A servo must turn the next section of a snake robot through this part. Datum: servo axis = z, forward = x, top face of the servo's horn = z 0; mm.

- Horn: M2 threads at x = ±8 and ±14, y = 0. Its centre screw has a head 5.6 wide and 2.4 high, which must stay reachable.
- Next section: a wall up to 1.5 thick whose inner face is at z = -18.1. It starts at x = 32 and has a notch 12.4 wide reaching to x = 36.
- The part is fastened inside that wall by M3 screws from outside, at x = 42 and 52. No loose nuts, as the inside can't be reached.
- The servo's own housing swings 60° each way beneath. Its corners reach 31.4 from the axis, up to z = -16.6, where the top edge is rounded by 3.
- Torque: 1.1 N m at stall, both ways.
- 160 a year, for dry rooms.

The horn and the wall's inner face are 18.1 mm apart in height, so the link is a strip with two bends: an arm on the horn, a leg at 65°, and a tongue inside the wall. I cut it from 2 mm 5052-H32 and bend it on the brake, with 2 mm inside radii.

The 12 mm width leaves 0.2 mm a side in the notch, which stops the link turning on its screws. The tongue's flat starts at x = 35.5, so the bend passes up through the notch, ahead of the housing's corners.

The leg is the hardest-worked part. It takes 1.1 × sin 65° = 1.0 N m as twist, about 70 MPa of shear in a 12 × 2 mm section; 5052-H32 yields in shear near 110. Soft 5052 would yield near 50, so it won't do.

Two 4.2 mm holes take press-in nuts. A 6 mm hole leaves the horn's centre screw free, and four 2.2 mm holes take the horn screws.

The model, in build123d:

```python
"""Drive link. The origin lies on the servo's axis, 43.6 below the top face of the horn; x points forward, z up."""

from math import cos, radians, sin
from build123d import *

PITCH = 68  # from axis to axis
SHEET = 1.5  # the next section's wall
LINK_SHEET = 2
CORNER = 1.5  # on free corners
M2_HOLE = 2.2
CLINCH_HOLE = 4.2  # for self-clinching nuts
HORN_TOP = 16.6
HORN_REACH = 14
HORN_HOLES = (-HORN_REACH, -8, 8, HORN_REACH)
HALF = 27  # from the origin up to the top of the servo's housing, and to the outside of the next section's wall
INSIDE = HALF - SHEET
WALL_HOLES = (-26, -16)
LINK_WIDTH, LINK_HEEL = 12, -18
CRANK_START, CRANK_ANGLE = 22.3, 65
LINK_HOLES = tuple(PITCH + x for x in WALL_HOLES)
LINK_END = LINK_HOLES[1] + 5
HORN_SCREW_HOLE = 6


def both_sides(points):
    """A whole outline, anticlockwise, from its half at +y listed from front to rear."""
    return points + [(x, -y) for x, y in reversed(points)]


def bend_axis(plane, a, b, angle, t):
    """The plane at the middle of a sheet's edge a-b (the sheet lies to its left), and the axis that a bend there turns about."""
    a, b = plane.from_local_coords(a), plane.from_local_coords(b)
    edge = Plane((a + b) / 2, x_dir=a - b, z_dir=plane.z_dir)
    return edge, Axis(edge.origin + edge.z_dir * (2 * t if angle > 0 else -t), edge.x_dir * (1 if angle > 0 else -1))


def flange_plane(plane, a, b, angle, t):
    """Where the flange beyond that bend is sketched: x along the bend, y away from it."""
    edge, axis = bend_axis(plane, a, b, angle, t)
    turned = lambda way: way.rotate(Axis((0, 0, 0), axis.direction), abs(angle))
    return Plane(axis.position + turned(edge.origin - axis.position), x_dir=edge.x_dir, z_dir=turned(edge.z_dir))


def bend(plane, a, b, angle, t):
    """Adds a bend to the piece in hand, up if the angle is positive, and gives the plane of its flange."""
    section = Face(Wire.make_polygon([plane.from_local_coords((*p, z)) for p, z in ((a, 0), (b, 0), (b, t), (a, t))]))
    revolve(section, bend_axis(plane, a, b, angle, t)[1], abs(angle))
    return flange_plane(plane, a, b, angle, t)


t, half, crank = LINK_SHEET, LINK_WIDTH / 2, radians(CRANK_ANGLE)
slant = (HALF + HORN_TOP - (INSIDE - t) - 3 * t * (1 - cos(crank))) / sin(crank)
tongue_start = CRANK_START + 3 * t * sin(crank) + slant * cos(crank)
arm = Plane.XY.offset(HALF + HORN_TOP)
with BuildPart() as link:
    with BuildSketch(arm) as top:  # on the horn
        Polygon(*both_sides([(CRANK_START, half), (LINK_HEEL, half)]), align=None)
        fillet(top.vertices().group_by(Axis.X)[0], 2 * CORNER)
        Circle(HORN_SCREW_HOLE / 2, mode=Mode.SUBTRACT)
        with Locations(*[(x, 0) for x in HORN_HOLES]):
            Circle(M2_HOLE / 2, mode=Mode.SUBTRACT)
    extrude(amount=t)
    crank_plane = bend(arm, (CRANK_START, -half), (CRANK_START, half), -CRANK_ANGLE, t)
    with BuildSketch(crank_plane):
        Rectangle(LINK_WIDTH, slant, align=(Align.CENTER, Align.MIN))
    extrude(amount=t)
    with BuildSketch(bend(crank_plane, (half, slant), (-half, slant), CRANK_ANGLE, t)) as tongue:  # inside the next wall
        Rectangle(LINK_WIDTH, LINK_END - tongue_start, align=(Align.CENTER, Align.MIN))
        fillet(tongue.vertices().group_by(Axis.Y)[-1], 2 * CORNER)
        with Locations(*[(0, x - tongue_start) for x in LINK_HOLES]):
            Circle(CLINCH_HOLE / 2, mode=Mode.SUBTRACT)
    extrude(amount=t)

result = link.part
```
